A vacuum gauge and a flat-backed instrument case must be mounted on a round steel cylinder, and this part gives them their seat. The cylinder is upright and 310 mm across; 48 mm above the gauge's axis it widens to 326 mm. The gauge has a G1/4 back thread, 9 mm long, and draws its vacuum through an 8 mm hole in the cylinder's 12 mm wall. The case is 96 mm wide and reaches from 45 mm below the axis to 175 mm above it, so its back passes the wider part. It has four 5.5 mm holes, at ±30 mm across and ±34 mm in height. The seat must be airtight to 0.7 bar and stand a knock. Make 80 a year.

The case's back has to clear the wider cylinder, whose radius is 163 mm. I put the seat's face at 165 mm, which leaves 2 mm.

The part is a block of S355 flat bar, 80 × 96 × 16 mm, welded on. Its back is milled hollow to the cylinder's 155 mm radius, so it sits without gaps for an airtight weld. It ends 48 mm above the axis, just where the cylinder widens. There the wider part leaves a ledge of only 2 mm in the middle, too little for a sound weld. So the block goes on before the wider part does: its top seam is welded in a ground bevel, level with the end of the narrow cylinder, and dressed flat.

In the middle 10 mm of metal remains, enough for the gauge's 9 mm thread. The G1/4 hole goes right through to the hole in the wall. Four M5 holes take the case. They are blind, 7.5 mm of thread and 9.1 mm of drilling, and about 3 mm of steel is left behind them. Threads are cut after welding, which would distort them. By then the wall would stop the G1/4 tap at 10 mm, and as its first two threads don't cut in full, only 7.3 mm of good thread would result. So the 11.8 mm tapping drill first goes 14 mm deep from the face, 4 mm of it into the wall.

CAD program (build123d, mm):

```python
"""Gauge boss. A flat pad on the barrel, its face at z = 0. The gauge's axis is the z axis, and y points up."""

from build123d import *

G14 = (13.16, 1.337)
COARSE = {2: 0.4, 3: 0.5, 4: 0.7, 5: 0.8, 6: 1.0, 8: 1.25, 10: 1.5}
LOW_BARREL_D = 310
BOSS_W = 80
BOSS_H = 96
BOSS_FACE = 165
CASE_SCREW = (30, 34)
BOSS_T = 16
TAP_DEPTH = {4: 7, 5: 7.5, 6: 8}
STANDING = (Align.CENTER, Align.CENTER, Align.MIN)
HANGING = (Align.CENTER, Align.CENTER, Align.MAX)


def corners(x, y, middle=0):
    return [(a * x, middle + b * y) for a in (-1, 1) for b in (-1, 1)]


def holes(spots, diameter, z, depth):
    """Holes along +z from the height z."""
    with Locations(*[(x, y, z) for x, y in spots]):
        Cylinder(diameter / 2, depth, align=STANDING, mode=Mode.SUBTRACT)


def blind_threads(spots, size, z, depth, turn=Rot(0, 0, 0)):
    """Tapped holes down from the height z, with the tap drill two pitches deeper."""
    with Locations(*[Pos(x, y, z) * turn for x, y in spots]):
        Cylinder(size / 2, depth, align=HANGING, mode=Mode.SUBTRACT)
        Cylinder((size - COARSE[size]) / 2, depth + 2 * COARSE[size], align=HANGING, mode=Mode.SUBTRACT)


CASE_SCREWS = corners(*CASE_SCREW)

with BuildPart() as boss:
    Box(BOSS_W, BOSS_H, BOSS_T, align=HANGING)
    with Locations((0, 0, -BOSS_FACE)):
        Cylinder(LOW_BARREL_D / 2, BOSS_H, rotation=(90, 0, 0), mode=Mode.SUBTRACT)
    holes([(0, 0)], G14[0], -BOSS_T, BOSS_T)
    blind_threads(CASE_SCREWS, 5, 0, TAP_DEPTH[5])  # for the instrument case

result = boss.part
```
